Needed: the hard middle of a toy robot's wheel. The wheel covers the screws of the gearbox behind it, so children push it on and pull it off by hand. Distances run inwards from the wheel's outer face.
- Tyre: soft, 42 mm across and 14 mm wide. It needs a 33 mm seat between 2.6 and 12.4 mm, and a 27.5 mm rim in front of that. Five lugs on its side wall, 4 mm wide and 1 mm deep, point inwards from 2.6 mm.
- Axle: steel, ending at 4.3 mm. Its last 6 mm is a 2.2 mm square with its corners turned down to 2.8 mm across, and the rest is 3 mm round. A groove, 2.4 mm across, lies between 15.0 and 16.3 mm.
- The gearbox begins at 17.3 mm.
- Loads: 12.5 N on the wheel, up to 50 N with a hand over it, and 0.15 N m if it is held.
- 40,000 a year.

Snapping on and off by hand needs a material that flexes many times, so the hub is moulded in PP. Its boss reaches back to 16.6 mm and is slit by 1.2 mm into two jaws, 6.3 mm long. Each has a 0.35 mm barb that drops into the axle's groove. The barbs' leading side slopes at 30 degrees and the back at 50, so pushing on is easier, an estimated 17 N against 35 N to pull off.

Beyond the jaws a square socket, 2.25 mm wide, takes the torque. At 0.15 N m the edges of the axle's flats press with some 25 to 30 MPa, close to PP's yield, so a held wheel is to be tested.

A 1.5 mm web joins boss and rim, with five curved ribs on its outer side. The seat is about 1.5 mm thick as well, and so is the rim at its front edge. The moulding still cools unevenly: the rim grows to 1.9 mm at the shoulder, the ring between rim and seat is 2.5 mm thick, and the boss is 2.1 mm thick round the socket. The first mouldings are to be checked there for sinks, and the socket for its width. Five notches in the seat's front shoulder take the tyre's lugs.

CAD program (build123d, mm):

```python
"""Wheel hub. Its axis is z, with z = 0 halfway through the wheel's width and +z outwards, so the wheel's outer face is at z = 7."""

from math import radians, tan
from build123d import *

DRAFT = 0.5
LEAD_IN = 0.3
WHEEL_W = 14
TYRE_WALL = 2.6
KEY_W, KEY_DEEP = 4, 1  # lugs of the tyre in notches of the hub
BEAD_W = 1.6
RIM_D, SEAT_D, RIM_T = 27.5, 33, 1.5
SPOKES, SPOKE_W, SPOKE_SWEEP, SPOKE_RECESS = 5, 1.2, 24, 1.7
DISH_DEEP, DISH_R, RIM_EDGE_R, HUB_WEB, KNOB_D = 3.6, 1.2, 0.7, 1.5, 4
HUB_BOSS_D, HUB_BOSS_OUT, HUB_GAP = 6.4, 2.6, 0.7
HUB_LEAN = WHEEL_W * tan(radians(DRAFT))
AXLE_D = 3
AXLE_L = 32
SQUARE = 2.2
SQUARE_L = 6
SQUARE_PLAY = 0.05
NECK_W = 1.3
NECK_IN = 0.3
JAW_D, JAW_BORE, JAW_SLIT = 5.2, 3.1, 1.2  # the boss is slit into two jaws that snap into the groove: about 17 N on and 35 N off
BARB_H, BARB_LAND, BARB_LEAD, BARB_BACK = 0.35, 0.3, 30, 50  # each barb reaches the groove's floor
BOX_W = 14
BEARING_OUT = 2.5
HUB_AT, SQUARE_AT = BOX_W + 2 * BEARING_OUT + HUB_GAP, AXLE_L - SQUARE_L
UP = (Align.CENTER, Align.CENTER, Align.MIN)


def drafted(sketch, rise, angle=DRAFT):
    """A level sketch drawn up or down by rise, narrowing by its draft."""
    prisms = []
    for face in sketch.faces():
        with BuildPart() as prism:
            extrude(face, abs(rise), dir=(0, 0, rise))
            draft(prism.faces() - prism.faces().filter_by(Plane.XY), Plane(face.center(), z_dir=(0, 0, rise)), angle)
        prisms += prism.solids()
    return Part(prisms)


def tyre_keys():
    with BuildSketch(Plane.XY.offset(WHEEL_W / 2 - TYRE_WALL)) as keys:
        with PolarLocations(SEAT_D / 2 - 0.7, SPOKES):
            Rectangle(2.8, KEY_W)
    return drafted(keys.sketch, -KEY_DEEP, 10)


def axle_socket():
    """The room in a hub's boss, from its mouth: a bore between two barbed jaws, then the square, on whose floor the axle ends."""
    jaw_l, bore, crest = SQUARE_AT - HUB_AT, JAW_BORE / 2, JAW_BORE / 2 - BARB_H
    catch = NECK_IN + NECK_W - (AXLE_D / 2 - crest) / tan(radians(BARB_BACK))
    with BuildPart() as socket:
        Cylinder(bore, jaw_l, align=UP)
        with BuildSketch(Plane.XZ):
            Polygon((bore, catch - BARB_LAND - BARB_H / tan(radians(BARB_LEAD))), (bore, catch + BARB_H / tan(radians(BARB_BACK))), (crest, catch), (crest, catch - BARB_LAND), align=None)
            mirror(about=Plane.YZ)
        extrude(amount=bore, both=True, mode=Mode.SUBTRACT)
        Cone(bore + LEAD_IN, bore, LEAD_IN, align=UP)
        with BuildSketch(Plane.XZ) as slit:
            Trapezoid(JAW_SLIT, jaw_l, 90 - DRAFT, align=(Align.CENTER, Align.MIN))
            fillet(slit.vertices().group_by(Axis.Y)[-1], 0.5)
        extrude(amount=HUB_BOSS_D / 2, both=True)
        with BuildSketch(Plane.XY.offset(jaw_l)):
            RectangleRounded(SQUARE + SQUARE_PLAY, SQUARE + SQUARE_PLAY, 0.3)
        extrude(amount=SQUARE_L)
        with Locations((0, 0, jaw_l)):
            Cone(bore, SQUARE / 2 - LEAD_IN, 0.8, align=UP)
    return socket.part


def spoke(reach):
    with BuildSketch() as sketch:
        with BuildLine():
            bow = ThreePointArc((0, 0), Vector(reach / 2, 0).rotate(Axis.Z, SPOKE_SWEEP), (reach, 0))
        SlotArc(bow, SPOKE_W)
    return sketch.sketch


half, shoulder = WHEEL_W / 2, WHEEL_W / 2 - TYRE_WALL
web, inside = half - DISH_DEEP, RIM_D / 2 - RIM_T
back, rim_end, boss_end = web - HUB_WEB, BEAD_W - half, -half - HUB_BOSS_OUT
jaw_root = boss_end + SQUARE_AT - HUB_AT
with BuildPart() as hub:
    with BuildSketch(Plane.XZ) as section:
        Polygon(
            (0, web), (inside - 0.6, web), (inside, half), (RIM_D / 2, half),
            (RIM_D / 2, shoulder), (SEAT_D / 2 - HUB_LEAN - 0.6, shoulder), (SEAT_D / 2 - HUB_LEAN, shoulder - 0.6), (SEAT_D / 2, rim_end),
            (SEAT_D / 2 - RIM_T + HUB_LEAN, rim_end), (SEAT_D / 2 - RIM_T - HUB_LEAN, back - 0.5), (SEAT_D / 2 - RIM_T - HUB_LEAN - 0.5, back),
            (HUB_BOSS_D / 2 + HUB_LEAN, back), (HUB_BOSS_D / 2, jaw_root + 1), (JAW_D / 2 + HUB_LEAN / 2, jaw_root), (JAW_D / 2, boss_end), (0, boss_end), align=None)
        fillet(section.vertices().group_by(Axis.Y)[-1], RIM_EDGE_R)
        fillet(section.vertices().sort_by_distance((inside, web))[0], DISH_R)
    revolve(axis=Axis.Z)
    with BuildSketch(Plane.XY.offset(web)):
        with PolarLocations(0, SPOKES):
            add(spoke(inside + 0.3))
    extrude(amount=DISH_DEEP - SPOKE_RECESS - 0.2)
    with Locations((0, 0, web)):
        Cone(KNOB_D / 2, KNOB_D / 2 - 0.2, DISH_DEEP - SPOKE_RECESS, align=UP)
    fillet(hub.edges().filter_by(GeomType.CIRCLE).sort_by_distance((0, 0, half))[0], 0.2)
    with Locations((0, 0, boss_end)):
        add(axle_socket(), mode=Mode.SUBTRACT)
    add(tyre_keys(), mode=Mode.SUBTRACT)

result = hub.part
```
